A robot's forearm has a hatch over its joint screws, and the thin plastic cover on it must keep out dust and splashing water between 0 and 45 °C. The hatch is an oval opening of 124 x 128.4 mm in a flat machined face; concentric with it, the cover has a round recess 135.6 mm in diameter and 2 mm deep, around a 122 mm hollow, and outside the recess it rests on the face, held by three M4 screws at (62, 38), (62, -38) and (120, 0) mm from the hatch's centre. The seal has to stay in place when the cover is taken off, and 200 are needed a year.

Three unevenly spaced screws and a thin cover can't press a hard seal evenly, so the ring is soft closed-cell EPDM foam, cut from sheet by laser. Open-cell foam, squeezed only by a third, would let water seep through. The cut ring needs no mould at 200 a year.

The ring measures 122 x 135 mm and is 3 mm thick. The recess is 2 mm deep, so the foam is squeezed by a third, and the cover comes to rest on the face before the screws can crush it further. The outside has 0.3 mm of play in the recess.

Where the oval hatch is longest, (135 - 128.4) / 2 = 3.3 mm of foam still lies on metal, and 5.5 mm where it is narrowest. An adhesive back keeps the ring in the cover.

The part in FreeCAD (millimetres):

```python
"""Cover gasket."""

import FreeCAD as App
import Part
from FreeCAD import Vector

COVER_GASKET = (122, 135, 3)


def make_washer(bore, d, t):
    return Part.makeCylinder(d / 2, t).cut(Part.makeCylinder(bore / 2, t))


result = make_washer(*COVER_GASKET)
Part.show(result)
```
